- Fills the space between a lying round tank and the flat deck above it, so that the deck cannot sag onto the tank.
- Datum: the tank's axis. The tank is 500 in diameter; the deck's underside lies 280.1 above the axis.
- Three are spread along the tank, square to its axis, and welded to its shell.
- The tank's long weld seam lies under the deck, 45 degrees from the crown.
- The deck is lowered over the saddles when they are already in place. Lips along its lower edges leave an opening of 496 across the tank.
- Nuts under the deck limit the room along the tank. From the saddle's upright plane the nearest is 34 away on one side and 23 on the other.
- Load: about 150 kg of machinery on the deck (estimate), or 1,470 N if one saddle took it all.
- 4,500 a year.

The load is small but the shape must follow the tank, so this is laser work: a web of S235, 1.9 thick, cut to a radius of 250 and folded once.

- **Web.** It stands 30 high over the tank's crown and 95 at its ends. That makes it follow the shell along 369 mm of arc. Even with the whole 1,470 N on one saddle, the 336 x 1.9 mm of sheet over the shell sees 2.3 MPa.
- **Seam.** The tank's long seam sets the height of the ends. The web stops 12 mm short of the seam's middle; with ends 110 high it would run 9 mm past it, stand on the weld bead and not seat.
- **Flange.** It is 30 wide and lies flat under the deck, so the deck does not rest on a sheet edge. It points to the side with 34 mm free; on the other side it would strike a nut.
- **Width.** 470 leaves 13 at each end as the deck's lips pass down, and still supports the deck almost to its edges.

The part needs no tool of its own for three pieces a machine.

CAD program (build123d, mm):

```python
"""Saddle. z = 0 is the deck's underside, 280.1 above the tank's axis; x = 0 is the web's upright plane."""

from itertools import pairwise
from build123d import *

RIGHT, BACK, UP = Vector(1, 0, 0), Vector(0, 1, 0), Vector(0, 0, 1)
FRONT = Plane.XZ
CUT = Mode.SUBTRACT


def on(point, way, x=None):
    """A place at point, with its z along way and its x along x."""
    return Plane(point, x_dir=x or (BACK if abs(way.X) > 0.9 else RIGHT - way * way.X), z_dir=way).location


TANK_R = 250
TANK_Z = 328
DECK_Z = 610
DECK_T = 1.9


def level(plane, at):
    """FRONT, moved to that y."""
    return plane.offset(at * sum(plane.z_dir))


def pad(sketch, plane, start, end, mode=Mode.ADD):
    extrude(sketch, amount=end - start, dir=plane.z_dir * sum(plane.z_dir), mode=mode)


def turned(profile, places=(Location(),), mode=Mode.ADD):
    """A closed profile of (diameter, z) or (diameter, z, corner radius), revolved about the z of each place."""
    with BuildSketch(FRONT) as section:
        Polygon(*((d / 2, z) for d, z, *_ in profile), align=None)
        for d, z, r in (corner for corner in profile if len(corner) == 3):
            fillet(section.vertices().sort_by_distance((d / 2, z))[0], r)
    solid = revolve(section.sketch, Axis.Z, mode=Mode.PRIVATE)
    add([place * solid for place in places], mode=mode)


def stepped(start, *steps, places=(Location(),), mode=Mode.ADD):
    """A round bar or bore from z = start, through steps of (diameter, z where it ends)."""
    starts = [start, *(z for _, z in steps)]
    turned([(0, start), *(p for (d, z1), z0 in zip(steps, starts) for p in ((d, z0), (d, z1))), (0, starts[-1])], places, mode)


def rod(d, length, way, *points, mode=Mode.ADD):
    stepped(0, (d, length), places=[on(p, way) for p in points], mode=mode)


def bore(d, depth, way, *points):
    """Through holes, or holes with a flat floor."""
    rod(d, depth, way, *points, mode=CUT)


def folded(line, t, plane, start, end, r=None):
    """Sheet of thickness t on the left of line, bent at each corner to the inside radius r (or t), from start to end across the plane."""
    near, r = [Vector(*p) for p in line], r or t
    ways = [(b - a).normalized() for a, b in pairwise(near)]
    lefts = [UP.cross(way) for way in ways]
    mitres = [lefts[0], *((a + b) / (1 + a.dot(b)) for a, b in pairwise(lefts)), lefts[-1]]
    far = [p + mitre * t for p, mitre in zip(near, mitres)]
    with BuildSketch(level(plane, start)) as section:
        Polygon(*near, *far[::-1], align=None)
        for k, (a, b) in enumerate(pairwise(ways), 1):
            inner, outer = (far[k], near[k]) if a.cross(b).Z > 0 else (near[k], far[k])
            fillet(section.vertices().sort_by_distance(inner)[0], r)
            fillet(section.vertices().sort_by_distance(outer)[0], r + t)
    pad(section.sketch, plane, start, end)


half, depth, flange = 235, 95, 30  # at this depth the web stops 12 short of the middle of the tank's long seam
with BuildPart() as saddle:
    folded([(flange, 0), (0, 0), (0, -depth)], DECK_T, FRONT, -half, half)
    bore(2 * TANK_R, 10, RIGHT, (-5, 0, TANK_Z - DECK_Z + DECK_T))

result = saddle.part
```
